This shaft takes the motor's power into a glass conveyor and passes it on to the neighbouring shafts. Measured from its middle, it turns in 25 mm bearings at 0 and ±1,600 mm. It carries ten discs with 25 mm bores, which slide on from the ends, and three chain sprockets bored 25 mm. Each sprocket's hub is cross-drilled 8 mm, and these holes lie at -1,630, +1,551 and +1,630 mm. The motor drives the middle one of the three with 70 N m, 105 at peak, at 191 rpm. The sprockets have 14 teeth for chain of 12.7 mm pitch, and their chains run at -1,644, +1,565 and +1,644 mm. Glass loads the shaft with up to 840 N, spread along it. The room is 3,310 mm long, and the hall has damp and glass dust. One goes in each machine, 25 a year.

Everything on this shaft has a 25 mm bore and slides on from an end, so it can be one plain diameter throughout. That allows bright bar as delivered: sawn to 3,300 mm, with no turning. The bar is stainless 1.4057 in condition QT800, which needs no coating; a coating would spoil the fit of the discs and bearings.

Three 8 mm holes are drilled through for spring pins, one for each sprocket. A pin carries the torque positively and fixes the sprocket's place, without a keyway. At the 105 N m peak the plain bar sees 34 MPa in torsion. A cross hole removes roughly a quarter of its section modulus, which brings that to about 47 MPa.

The motor's chain bends the shaft far harder. At the sprocket's pitch radius of 28.5 mm, 105 N m make a pull of 3.7 kN, 35 mm from the outer bearing, and so about 125 N m of bending at the +1,551 mm hole. Against bending the hole leaves only 700 of the bar's 1,534 mm³, which gives about 180 MPa, or almost 200 together with the torsion. 304 can yield at 190 MPa, and the bending reverses with every turn, so a shaft of 304 can crack at this hole. That is why the bar is 1.4057, which yields at 600 MPa or more in condition QT800. The hole's edge raises the bending stress about 1.8 times: to 215 MPa at the steady 70 N m, and to 320 at a peak. This steel bears reversed bending of about 0.4 of its 800 MPa tensile strength, so 320 MPa, without end. The steady load stays a third below that; a peak just reaches it, but only while the rollers start.

Glass and own weight bend each 1,600 mm span by about 3 mm. The ends run 50 mm past the outer bearings, enough for the outer sprockets.

CAD program (FreeCAD, mm):

```python
"""Driven roller shaft, of bright stainless bar 1.4057 in condition QT800."""

import FreeCAD as App
import Part
from FreeCAD import Vector

EX = Vector(1, 0, 0)
EZ = Vector(0, 0, 1)
SHAFT_D = 25
DECK_HALF = 1650
SPROCKET_PIN = 14
CROSS_PIN = 8
CHAIN_X, MOTOR_CHAIN_X = 1644, 1565  # the chains' middle planes, from the shaft's middle
ROLLER_PINS = [SPROCKET_PIN - CHAIN_X, MOTOR_CHAIN_X - SPROCKET_PIN, CHAIN_X - SPROCKET_PIN]

d = SHAFT_D
half = DECK_HALF
places = ROLLER_PINS
pin_d = CROSS_PIN

shaft = Part.makeCylinder(d / 2, 2 * half, Vector(-half, 0, 0), EX)
for x in places:
    shaft = shaft.cut(Part.makeCylinder(pin_d / 2, 2 * d, Vector(x, 0, -d), EZ))

result = shaft
Part.show(result)
```
